The plastic fairings at both ends of an unmanned aircraft are screwed to the body along their edges. This bracket takes the screws. An aircraft has eight, which makes 160 a year.

- Body side: the outer face of a 3 mm bulkhead. Behind it stands an upright angle whose leg backs the sheet from 9 to 32 mm inside the fairing's inner face.
- Fairing side: a 3 mm skin, square to the bulkhead. A 1 mm rubber pad, 24 x 72 mm, lies between skin and bracket and is squeezed to 0.8.
- Three M5 screws come from outside, 26 mm from the bulkhead and 24 mm apart. No one can hold a nut inside once the fairing is on.
- Load: 150 N in or out at the screw line.
- Fairings come off often for service, outdoors.

Two faces at a right angle, with screws that must find their own thread: a short piece of angle does it. It is sawn from a 6061-T6 extrusion to 72 mm, the length of the pad, and drilled in a jig.

The wall is 5 mm for the sake of the thread, since it gives an M5 screw more than five turns. Strength asks for less: 150 N at 21 mm from the foot, over 72 x 5² / 6 = 300 mm³, is about 10 MPa.

Bare aluminium threads don't suit fairings that come off often, though: the screws wear them, and outdoors they corrode. So the three holes are drilled 5.2 mm and tapped for stainless wire inserts, M5 and 5 mm long, which the wall just holds. The inserts are wound in from the arm's outer face until they lie just below it, clear of the pad, and their tangs are broken off to let the screws through.

The arm reaches 40 mm out, 14 mm past the screws, and so carries the pad's full width. The foot is 35 mm deep. Its two 4 mm rivets sit 23 mm below the arm's outer face, where they pass through both the bulkhead and the upright behind it. They stand 44 mm apart. The piece is symmetrical, so one part serves left and right, top and bottom.

The model, in OpenSCAD:

```openscad
// Shell cleat.

$fn = 96;

RIVET_HOLE = 4.1;
END_X = 825;  // the bulkhead's inner face, from the aircraft's middle
END_T = 3;  // the bulkhead's thickness
WALL_X = END_X + END_T;
PLATE_X = 854;
PLATE_H = 72;
PLATE_SCREWS = [-24, 0, 24];
CLEAT_W = 40;
CLEAT_FOOT = 35;
CLEAT_T = 5;
CLEAT_RIVET = [22, 23];
INSERT_DRILL = 5.2;  // the hole before it is tapped for an M5 wire insert

eps = 0.1;

// x = 0 is the bulkhead's outer face. z = 0 is the face under the pad, 0.8 inside the skin, and z points out to the skin.
module shell_cleat() {
    w = CLEAT_W;
    foot = CLEAT_FOOT;
    t = CLEAT_T;

    difference() {
        rotate([90, 0, 0])
            linear_extrude(height = PLATE_H, center = true)
                polygon([[0, 0], [w, 0], [w, -t], [t, -t], [t, -foot], [0, -foot]]);

        // tapped for stainless wire inserts, M5 and 5 long
        for (v = PLATE_SCREWS)
            translate([PLATE_X - WALL_X, v, -t - eps])
                cylinder(d = INSERT_DRILL, h = t + 2 * eps);

        for (s = [1, -1])
            translate([-eps, s * CLEAT_RIVET[0], -CLEAT_RIVET[1]])
                rotate([0, 90, 0])
                    cylinder(d = RIVET_HOLE, h = t + 2 * eps);
    }
}

shell_cleat();
```
